Design the bed under the moving table of a bench robot. Measure from the middle of travel in the rail-seat plane: u rearward, v across, w up.

It holds two 15 mm wide rails, 420 long, at v ±22.5, with M3 screws every 40. Between them runs a 15 mm belt on edge; its pulleys have 25 mm flanges, stand at u ±183 and fill w -16 to 2.7. The motor hangs below the rear pulley on a sliding plate 58 x 76 x 4, with M4 screws at ±14, ±32.5 from the pulley's axis. The motor's shaft tolerates 1.5 N m from a 105 N belt pull. The front pulley turns on an M5 screw that stands in the bed. A home sensor sits between the rails, with M3 at u -164 and -148, v -2.5; its lead goes down through a 9 mm grommet hole at u -134, v -6.

Two cross members support it at w -24, with M6 at u -175 and 97, v ±23.5, and 4 mm dowels at u -163 and 109, v -22.5. Deck sheets, 3 thick, meet both sides with their underside at w 7. End plates close it at u -215 and 235, with M3 at v ±42.5, w 18; each may take 1.3 kN outward. Yearly need: 300.

Everything here except the motor's pocket and the holes runs the full 450 mm, so the section does the work and I extrude it in 6063. The trough is 30 mm wide, which leaves 2.5 mm beside the pulleys' flanges. Its floor is 7 mm thick, and solid lands under the rails take the rail screws from above and the M6 screws from below.

An extruded face isn't flat enough for rails. The seats get 0.5 mm of stock and are milled, together with a 2 mm shoulder at the outer edge of each rail.

A pocket through the floor lets the motor plate sit at w -16. The motor's flange is then at -20 and the belt's middle at -6.65: 105 N x 13.35 mm = 1.4 N m, just inside the limit. The side walls carry grooves 3.5 mm high for the deck sheets, and screw ports that take the end plates' M3 screws without cross drilling.

The model, in CadQuery:

```python
"""Y bed."""

import math
import cadquery as cq

BOTH = (-1, 1)
PITCH = {2: 0.4, 3: 0.5, 4: 0.7, 5: 0.8, 6: 1, 8: 1.25}
DOWEL_D = 4
DOWEL_HOLE = 6
PRESS = 0.02
FOOT_H = 20
BASE_H = 110
BASE_TOP = FOOT_H + BASE_H
DECK_T, DECK_Z, DECK_PLAY, DECK_LAP = 3, 125, 0.5, 6
CROSS_Y = (88, 360)
TRAVEL, OVERTRAVEL = 300, 4  # the buffers touch so far beyond each end of the working travel
BUFFER_L = 15
RAIL_V = 22.5
RAIL_HOLES = 11
RAIL_W, RAIL_PITCH = 15, 40  # MGN15C
TROUGH_V, TROUGH_FLOOR, TROUGH_BACK = 15, -17, -24
PULLEY_U = 183
MOTOR_PLATE_SLOT = (14, 32.5)
MOTOR_SEAT, MOTOR_POCKET, MOTOR_RELIEF = -16, (70, 77, 6.5), (54, 2)  # the motor is sunk into the bed: the belt pulls 13.4 from its flange
TONGUE_V = (-2, 6)
FLAG_T = 1
SENSOR_U, SENSOR_PITCH = -156, 16
SENSOR_WAY_AT, SENSOR_WAY_D = (SENSOR_U + 22, -6), 9
SADDLE_L = 92
END_STOP = TRAVEL / 2 + OVERTRAVEL + SADDLE_L / 2 + BUFFER_L
STANDOFF_L = 20  # length of the hexagon, the height that it gives
Y_MID, Y_SEAT = 263, 118
BED_FROM, BED_TO, BED_V, BED_PORT = -END_STOP, END_STOP + STANDOFF_L, 45, (42.5, 18)
BED_L = BED_TO - BED_FROM


def rod(d, z0, z1, points):
    """Cylinders along z at points."""
    return cq.Workplane("XY", origin=(0, 0, z0)).pushPoints(points).circle(d / 2).extrude(z1 - z0)


def drill(d, z, depth, points):
    """Thread and tap drill from the height z, upward if depth is positive."""
    end = z + depth
    tip = end + math.copysign(2.5 * PITCH[d], depth)
    return rod(d, z, end, points).union(rod(d - PITCH[d], z, tip, points))


# The floor of the belt axis, its two rail seats, each with a shoulder, and the side walls with the deck's ledges
deck = DECK_Z - Y_SEAT
edge = RAIL_V + RAIL_W / 2
half = [
    (BED_V, TROUGH_BACK),
    (BED_V, deck - 3),
    (BED_V + DECK_LAP, deck - 3),
    (BED_V + DECK_LAP, deck),
    (BED_V, deck),
    (BED_V, deck + DECK_T + DECK_PLAY),
    (BED_V + DECK_LAP / 2, deck + DECK_T + DECK_PLAY),
    (BED_V + DECK_LAP / 2, BASE_TOP - Y_SEAT),
    (BED_V, BASE_TOP - Y_SEAT),
    (BED_V, BED_PORT[1]),
    (BED_V - 5, BED_PORT[1]),
    (BED_V - 5, TROUGH_FLOOR),
    (36, TROUGH_FLOOR),
    (36, -5),
    (edge + 2.5, -5),
    (edge + 2.5, 2),
    (edge, 2),
    (edge, 0),
    (TROUGH_V, 0),
    (TROUGH_V, TROUGH_FLOOR),
]
profile = cq.Workplane("YZ", origin=(BED_FROM, 0, 0))
bed = profile.polyline(half + [(-y, z) for y, z in reversed(half)]).close().extrude(BED_L)

# Screw ports at the core size of the tap, open over 60 degrees
ports = [(s * BED_PORT[0], BED_PORT[1]) for s in BOTH]
boss, core = 3.2, 3 - PITCH[3]
reach = boss + 0.5
rise = reach * math.tan(math.pi / 6)
bed = bed.union(profile.pushPoints(ports).circle(boss).extrude(BED_L))
bed = bed.cut(profile.pushPoints(ports).circle(core / 2).extrude(BED_L))
for s, (y, z) in zip(BOTH, ports):
    opening = [(y, z), (y - s * reach, z - rise), (y - s * reach, z + rise)]
    bed = bed.cut(profile.polyline(opening).close().extrude(BED_L))

# The motor's pocket
length, width, corner = MOTOR_POCKET
for across, floor in ((width, MOTOR_SEAT), (MOTOR_RELIEF[0], MOTOR_SEAT + MOTOR_RELIEF[1])):  # the relief clears the tips of the motor's screws
    pocket = (
        cq.Workplane("XY", origin=(PULLEY_U, 0, TROUGH_BACK))
        .rect(length, across)
        .extrude(floor - TROUGH_BACK)
        .edges("|Z")
        .fillet(corner)
    )
    bed = bed.cut(pocket)

# Holes through the floor: the sensor's way and screws, and the idler's axle
sensor_screws = [(SENSOR_U + s * SENSOR_PITCH / 2, TONGUE_V[0] - FLAG_T / 2) for s in BOTH]
bed = bed.cut(rod(SENSOR_WAY_D, TROUGH_BACK, TROUGH_FLOOR, [SENSOR_WAY_AT]))
bed = bed.cut(rod(3, TROUGH_BACK, TROUGH_FLOOR, sensor_screws))
bed = bed.cut(rod(5, TROUGH_BACK, TROUGH_FLOOR, [(-PULLEY_U, 0)]))

# Threads for the rails, the motor plate and the cross members
rail_screws = [((k - (RAIL_HOLES - 1) / 2) * RAIL_PITCH, s * RAIL_V) for k in range(RAIL_HOLES) for s in BOTH]
plate_screws = [(PULLEY_U + a * MOTOR_PLATE_SLOT[0], b * MOTOR_PLATE_SLOT[1]) for a in BOTH for b in BOTH]
bed_screws = [(y - Y_MID, s * (RAIL_V + 1)) for y in CROSS_Y for s in BOTH]
bed = bed.cut(drill(3, 0, -8, rail_screws))
bed = bed.cut(drill(4, MOTOR_SEAT, 7.4, plate_screws))
bed = bed.cut(drill(6, TROUGH_BACK, 14, bed_screws))

# Threads in the ports at both ends
for u, depth in ((BED_FROM, 10), (BED_TO, -10)):
    bed = bed.cut(cq.Workplane("YZ", origin=(u, 0, 0)).pushPoints(ports).circle(3 / 2).extrude(depth))

# Dowel holes, a press fit
bed_dowels = [(y + 12 - Y_MID, -RAIL_V) for y in CROSS_Y]
bed = bed.cut(rod(DOWEL_D - PRESS, TROUGH_BACK, TROUGH_BACK + DOWEL_HOLE, bed_dowels))

result = bed
```
